The motor's rotor drives a planetary gear through this shaft. Stations are in mm behind the joint's output face, on the common axis.

| Neighbour | Station |
|---|---|
| Output face; the shaft stays behind it | 0 |
| Circlip DIN 471 7 × 0.8 and 0.2 shim | up to 4 |
| Ball bearing, 7 mm bore | 4 to 11 |
| Three planets, 36 teeth, module 0.7, 20°, no shift, centres at 17.1 mm radius | 13.3 to 28.3 |
| Rotor hub, brings the torque | 29.2 to 41 |
| Centring bore in the hub, 5 mm | 37.2 to 41 |

The fixed ring has 84 teeth and the ratio is 8:1. Torque is 6.9 N m continuous and 21.3 N m peak, at up to 1,680 rpm. For service, a 7 mm rod pushes the shaft out from the front. Teeth cannot be ground here. 1,500 a year.

An 8:1 ratio with an 84-tooth ring leaves the sun 12 teeth. Unshifted, their root would be 6.65 mm, and the hob would cut into the 7 mm journal. A shift of 0.45 lifts the root to 7.28 mm and also suits the planets' wider centres.

The hob can then run right through. The teeth continue from 11 to 37.2 mm, and their rear end serves as the spline in the hub. Torsion at the root is 16 × 21,300 / (π × 7.28³) = 280 MPa at peak.

Straight teeth would fall short. Torque enters from the rear, so at 6.9 N m the shaft, with a polar moment of 276 mm⁴ at the root, winds up by 6,900 × 15 / (2 × 80,000 × 276) × 4.28 = 0.010 mm along the planets' face, and the load would crowd onto the rear of the flanks. So the hob cuts a taper that leaves each tooth 0.012 mm thinner at 28.3 mm than at 13.3 mm. Half of that comes off the loaded flank, so it takes up 0.006 mm of the wind-up. That leaves 0.004 mm at 6.9 N m and 0.010 × 21.3 / 6.9 - 0.006 = 0.025 mm at peak, so the rear still bears more than its share. The taper runs on through the spline, where it adds less than 0.01 mm to the play at each flank, and retaining compound fills that.

The shaft is 16MnCr5, carburised for the flanks. Held by its pitch circle, it is ground on two seats: the 6.99 mm journal, which slides into its bearing, and the 5.03 mm pilot, which is pressed into the hub and centres it. A centre hole in the front takes the service rod.

The part in build123d (millimetres):

```python
"""Sun gear shaft."""

import math
from build123d import *

EDGE = 0.3
DRILL_POINT = 140
SHAFT_BEARING, SHAFT_BEARING_Z = (7, 22, 7, 11.2, 19.2), 4  # 627-2RS
SHIM_T = 0.2
JOURNAL_PLAY = 0.01
MODULE, PRESSURE_ANGLE, ROOT_ROUND = 0.7, 20, 0.25
THINNING = 0.015
SUN_TEETH = 12
SUN_SHIFT = 0.45
SUN_RELIEF = 0.012  # each tooth thins by this much from the front to the rear of the planets' face, against the shaft's wind-up
PLANET_Z, PLANET_W = 13.3, 15
SUN_Z = 1.5
CENTRE_HOLE_D, CENTRE_CONE_D, CENTRE_DEPTH = 1.6, 3.35, 4  # DIN 332 A
CLIP_GROOVE_D = 6.7
CLIP_GROOVE_W = 0.9
SPLINE_END_Z, PILOT_D, PILOT_END_Z, PILOT_PRESS = 37.2, 5, 40.7, 0.03


def polar(r, angle):
    return r * math.cos(math.radians(angle)), r * math.sin(math.radians(angle))


def broken(corners):
    """(diameter, z) points from (diameter, z[, chamfer]) corners."""
    points = []
    for k, (d, z, *size) in enumerate(corners):
        if not size:
            points.append((d, z))
        for d2, z2, *_ in (corners[k - 1], corners[(k + 1) % len(corners)]) if size else ():
            share = size[0] / math.hypot((d2 - d) / 2, z2 - z)
            points.append((d + (d2 - d) * share, z + (z2 - z) * share))
    return points


def section(corners):
    """Half section of a turned piece."""
    with BuildSketch(Plane.XZ) as half:
        with BuildLine():
            Polyline([(d / 2, z) for d, z in broken(corners)], close=True)
        make_face()
    return half.sketch


def cone(d, angle=DRILL_POINT):
    return d / 2 / math.tan(math.radians(angle / 2))


def tip_d(teeth, shift):
    return MODULE * (teeth + 2 + 2 * shift)


def root_d(teeth, shift):
    return MODULE * (teeth - 2.5 + 2 * shift)


def gear_outline(teeth, shift, thinning, inner_d, outer_d, root_round=ROOT_ROUND):
    """Involute teeth between two diameters, the first on +x."""
    alpha = math.radians(PRESSURE_ANGLE)
    base_r = MODULE * teeth / 2 * math.cos(alpha)
    at_base = (math.pi / 2 + 2 * shift * math.tan(alpha) - thinning / MODULE) / teeth + math.tan(alpha) - alpha
    foot_r = max(base_r, inner_d / 2 + root_round)
    first, last = (math.sqrt((r / base_r) ** 2 - 1) for r in (foot_r, outer_d / 2))
    rolls = [first + (last - first) * k / 4 for k in range(5)]
    flank = [(base_r * math.hypot(1, t), math.degrees(at_base - t + math.atan(t))) for t in rolls]
    step = 360 / teeth
    rise, fall = [polar(r, -half) for r, half in flank], [polar(r, half) for r, half in reversed(flank)]
    with BuildLine() as tooth:
        Spline(rise)
        Line(rise[-1], fall[0])  # outside the blank, which gives the tips their round
        Spline(fall)
        ThreePointArc(fall[-1], polar(inner_d / 2, step / 2), polar(foot_r, step - flank[0][1]))
    with BuildSketch() as outline:
        make_face([edge.rotate(Axis.Z, k * step) for k in range(teeth) for edge in tooth.edges()])
    return outline.sketch


def tapered_teeth(teeth, shift):
    """What the hob leaves of a blank, as outlines beyond its two ends: the teeth thin evenly toward the rear."""
    outlines = []
    for z in (0, PILOT_END_Z + 1):
        thinning = THINNING + SUN_RELIEF * (z - PLANET_Z) / PLANET_W
        outlines.append(Pos(0, 0, z) * gear_outline(teeth, shift, thinning, root_d(teeth, shift), tip_d(teeth, shift) + MODULE / 4))
    return outlines


SUN_TIP_D = tip_d(SUN_TEETH, SUN_SHIFT)
SHAFT_SEAT_Z = SHAFT_BEARING_Z + SHAFT_BEARING[2]
CLIP_SEAT_Z = SHAFT_BEARING_Z - SHIM_T
JOURNAL_D = SHAFT_BEARING[0] - JOURNAL_PLAY

pilot_d, groove_z = PILOT_D + PILOT_PRESS, CLIP_SEAT_Z - CLIP_GROOVE_W
with BuildPart() as sun:
    revolve(section([
        (0, SUN_Z + CENTRE_DEPTH + cone(CENTRE_HOLE_D)), (CENTRE_HOLE_D, SUN_Z + CENTRE_DEPTH), (CENTRE_HOLE_D, SUN_Z + cone(CENTRE_CONE_D - CENTRE_HOLE_D, 60)),
        (CENTRE_CONE_D, SUN_Z), (JOURNAL_D, SUN_Z, EDGE), (JOURNAL_D, groove_z), (CLIP_GROOVE_D, groove_z), (CLIP_GROOVE_D, CLIP_SEAT_Z),
        (JOURNAL_D, CLIP_SEAT_Z), (JOURNAL_D, SHAFT_SEAT_Z), (SUN_TIP_D, SHAFT_SEAT_Z, EDGE), (SUN_TIP_D, SPLINE_END_Z, EDGE),
        (pilot_d, SPLINE_END_Z), (pilot_d, PILOT_END_Z, EDGE), (0, PILOT_END_Z)]), Axis.Z)
    loft(tapered_teeth(SUN_TEETH, SUN_SHIFT), ruled=True, mode=Mode.INTERSECT)

result = sun.part
```
